Design the lid of a quadcopter's centre bay. It closes the bay and also works as the upper half of the structure that holds four arms.

Requirements, measured from the centre with the arms 90 degrees apart:

- It lies on four arm-root blocks with M3 threads 53 and 68.5 mm out, 10.5 mm either side of each arm's axis.
- Under full thrust each arm pushes inward on it with 120 N.
- Three 4 mm motor leads per arm arrive under it on the arm's axis, 50 to 65 mm out. Some builders put their speed controllers on top, so the leads need a way up and something to be tied to.
- Propeller tips pass 98 mm from the centre.
- It comes off for service with a hex key.
- Outdoor use, low mass, 3,000 a year.

The load is a push in the plane of the sheet, so thickness matters little for strength: 30 N on each 3 mm screw in 1.5 mm sheet is 7 MPa. I use 1.5 mm carbon-epoxy twill, drilled and routed in one set-up.

The outline is a 124 mm disc with four lobes that reach 75.5 mm, which leaves 5.3 mm of sheet outboard of the outer screw holes and 1.9 mm beside them. Blends of 6 mm join lobes and disc.

A window of 20 x 10 mm lies on each arm's axis, from 41.5 to 61.5 mm out, above the place where the leads arrive. It stays narrow because the screws on both sides carry the arm's push; 3.8 mm of sheet is left between window and screw hole. A 2.2 mm hole just inboard of each window takes a thin tie for the leads.

CAD program (build123d, mm):

```python
"""Top plate."""

from math import sqrt
from build123d import *

ARM_ANGLES = (0, 90, 180, 270)
SIDES = (1, -1)
CLEAR_D = 3.4
PLATE_T = 1.5
DISC_R = 62
FLARE_Y, NECK_X, NECK_Y = 20.5, 66, 14.5
TOP_LOBE = (75.5, 13)
CORNER_R, BLEND_R = 1, 6
WINDOW_X, WINDOW_L, WINDOW_W = 51.5, 20, 10
TIE_X, TIE_D = 38, 2.2
BLOCK_SCREW_XS, BLOCK_SCREW_Y = (53, 68.5), 10.5


def turned(points, angles):
    """Copies of points, turned about the origin by each angle."""
    return [tuple(Vector(*p).rotate(Axis.Z, a))[:2] for a in angles for p in points]


def both_sides(half):
    """An outline from its half on the +y side."""
    return [*half, *((x, -y) for x, y in reversed(half))]


BLOCK_SCREWS = [(x, s * BLOCK_SCREW_Y) for x in BLOCK_SCREW_XS for s in SIDES]
BLOCK_HOLES = turned(BLOCK_SCREWS, ARM_ANGLES)
TIE_HOLES = turned([(TIE_X, 0)], ARM_ANGLES)


def lobed_outline(lobe):
    """A disc with a lobe over each root block."""
    flare = (sqrt(DISC_R**2 - FLARE_Y**2), FLARE_Y)
    with BuildSketch() as outline:
        Circle(DISC_R)
        with PolarLocations(0, len(ARM_ANGLES)):
            Polygon(*both_sides([lobe, (NECK_X, NECK_Y), flare, (0, FLARE_Y)]), align=None)
        reach = lambda v: Vector(v).length
        fillet([v for v in outline.vertices() if reach(v) > lobe[0]], CORNER_R)
        fillet([v for v in outline.vertices() if reach(v) < lobe[0] - 2 * CORNER_R and min(abs(v.X), abs(v.Y)) > 1], BLEND_R)
    return outline.sketch


with BuildPart() as plate:
    with BuildSketch():
        add(lobed_outline(TOP_LOBE))
        with PolarLocations(WINDOW_X, len(ARM_ANGLES)):
            RectangleRounded(WINDOW_L, WINDOW_W, CORNER_R, mode=Mode.SUBTRACT)
    extrude(amount=PLATE_T)
    with Locations(*BLOCK_HOLES):
        Hole(CLEAR_D / 2)
    with Locations(*TIE_HOLES):
        Hole(TIE_D / 2)

result = plate.part
```
